The carriage of a gluing machine hangs over a guide support like an inverted L, and this is its upright leg. Take the middle of the carriage and the underside of its 152 mm wide top plate as datum. Two size 15 guide blocks (four M4 threads on 26 x 26 mm) meet the front face at -39 and +38 mm, 75 mm down, and pull with 1 kN along the leg. A drag-chain bracket bolts to the rear face at +20 and +60 mm, 114 mm down. A sensor flag hangs from the lower edge. At each end of travel an 18 mm shock-absorber cap strikes a side edge 108 mm down with 2 kN. The joint to the top plate must return to the same place after dismantling. It all moves at 1.7 m/s; 40 a year.

It travels at 1.7 m/s, so I mill it from 6061-T6: 152 x 124 x 16 mm weighs 0.8 kg, where steel would weigh 2.4.

The thickness comes from the top edge. Three M8 threads enter it, and 16 mm leaves 4 mm of metal on each side. They are 19 mm deep, more than two diameters, as aluminium needs. Two 5 mm dowel holes between them bring the joint back to its place.

The same thickness suits the shock absorber. Its 2 kN on roughly 250 mm² of edge is 8 MPa.

Eight 4.5 mm holes take the guide blocks' screws, with a little room to align the second rail. Two M5 threads go through for the chain bracket, and two M4 threads, 16 mm apart, enter the lower edge for the flag. The edge holes are drilled in a jig.

The part in CadQuery (millimetres):

```python
"""Carriage back. Hangs from the top plate, whose underside is z = 0; the carriage's middle is x = 34, the front face y = 0."""

import cadquery as cq

SIDES = (-1, 1)
FINE = {20: 1.5}
PITCH = {3: 0.5, 4: 0.7, 5: 0.8, 6: 1, 8: 1.25, 16: 2, **FINE}
CLEAR = {3: 3.4, 4: 4.5, 5: 5.5, 6: 6.6, 8: 9}
DOWEL = 5
M4_DEPTH = 10
SUPPORT_Z = 975
BLOCK_HOLES = 26
SIDE_RAIL_W = -30
Y_GEAR = dict(size=60, pilot=40, circle=52, screw=5, shaft=14, length=35, collar=5, key=(5, 14), end=5, gears=30, adapter=35,
              motor=108, motor_pilot=50, motor_circle=70, motor_screw=4, motor_shaft=14, face=1032)
CARRIAGE_XS, CARRIAGE_T, BACK_T, BACK_Z = (-42, 110), 12, 16, 896
CARRIAGE_Z = Y_GEAR["face"] - CARRIAGE_T
CARRIAGE_MID = sum(CARRIAGE_XS) / 2
X_BLOCK_XS = (-5, 72)
BACK_SCREW_XS = (-12, 34, 80)
BACK_PIN_XS = (11, 57)
FLAG_XS = (CARRIAGE_MID - 8, CARRIAGE_MID + 8)
CHAIN_SCREW_Z = 906
BOX_XS = (54, 94)


def drill(body, face, spots, d, depth):
    """Holes at these spots of the face's workplane, whose normal points out of the body."""
    return body.copyWorkplane(face).pushPoints(spots).hole(d, depth)


def tap_blind(body, face, spots, m, depth):
    body = drill(body, face, spots, m, depth)
    return drill(body, face, spots, round(m - PITCH[m], 1), depth + 2 * PITCH[m])


def block_holes(middles):
    """The four holes of each guide block: along the rail, across it."""
    return [(m + a * BLOCK_HOLES / 2, b * BLOCK_HOLES / 2) for m in middles for a in SIDES for b in SIDES]


low, rail = BACK_Z - CARRIAGE_Z, SUPPORT_Z + SIDE_RAIL_W - CARRIAGE_Z
front = cq.Workplane("XZ")
top = cq.Workplane("XY", origin=(0, BACK_T / 2, 0))
bottom = cq.Workplane(cq.Plane(origin=(0, BACK_T / 2, low), xDir=(1, 0, 0), normal=(0, 0, -1)))

back = cq.Workplane("XY").box(CARRIAGE_XS[1] - CARRIAGE_XS[0], BACK_T, -low).translate((CARRIAGE_MID, BACK_T / 2, low / 2))
back = drill(back, front, [(x, rail + w) for x, w in block_holes(X_BLOCK_XS)], CLEAR[4], BACK_T)
back = drill(back, front, [(x, CHAIN_SCREW_Z - CARRIAGE_Z) for x in BOX_XS], 5, BACK_T)
back = tap_blind(back, top, [(x, 0) for x in BACK_SCREW_XS], 8, 19)

pin_hole = (
    cq.Workplane("XZ")
    .polyline([(0, 0), (DOWEL / 2, 0), (DOWEL / 2, -2 * DOWEL), (0, -2.3 * DOWEL)])  # the drill's point
    .close()
    .revolve(360, (0, 0, 0), (0, 1, 0))
)
for x in BACK_PIN_XS:
    back = back.cut(pin_hole.translate((x, BACK_T / 2, 0)))

back = tap_blind(back, bottom, [(x, 0) for x in FLAG_XS], 4, M4_DEPTH)

result = back
```
